We need a blank for the rating plate of a workshop blast cabinet. The text is marked on it afterwards: maker, type, 230 V, 1,218 W and the highest air pressure, 8.6 bar. Allow for eight lines of 3 mm letters at a 6 mm pitch, the longest about 80 mm.

It goes on the upright front of the light box on the cabinet's roof, a flat painted steel face 115 mm high. The plate's middle is 58 mm in from the face's right end and 76 mm above the roof. It must stay inside the edges of that face. The plate carries no load, but it's wiped often, in a room with abrasive dust, and has to stay readable for the life of the machine. Sleeves and cloths mustn't catch on it. Yearly need: 3,000.

The text sets the size. Eight lines at 6 mm take 48 mm, and 5 mm above and below makes the plate 58 mm high. An 80 mm line with 6 mm at each end makes it 92 mm wide. Centred where asked, it stays 12 mm from the right end of the face and 10 mm from its top.

I choose aluminium sheet because it can't rust under the marking. How well its bare face stands up to dusty cloths is to be tested. At 0.5 mm it is thin enough to lie close to the flat steel, held by adhesive over its whole back. That needs no screw holes, which would take space from the text and pierce a box with mains wiring in it.

The corners have a 3 mm radius, so there are no sharp points to lift or catch a sleeve. The outline is laser-cut, which needs no tool of its own.

The part in OpenSCAD (millimetres):

```openscad
// Rating plate.

$fn = 96;

RATING_PLATE = [92, 58, 0.5];
RADIUS = 3;

module oblong(width, height, radius) {
    offset(r = radius)
        square([width - 2 * radius, height - 2 * radius], center = true);
}

module make_sheet(width, height, thick, radius) {
    linear_extrude(height = thick)
        oblong(width, height, radius);
}

make_sheet(RATING_PLATE[0], RATING_PLATE[1], RATING_PLATE[2], RADIUS);
```
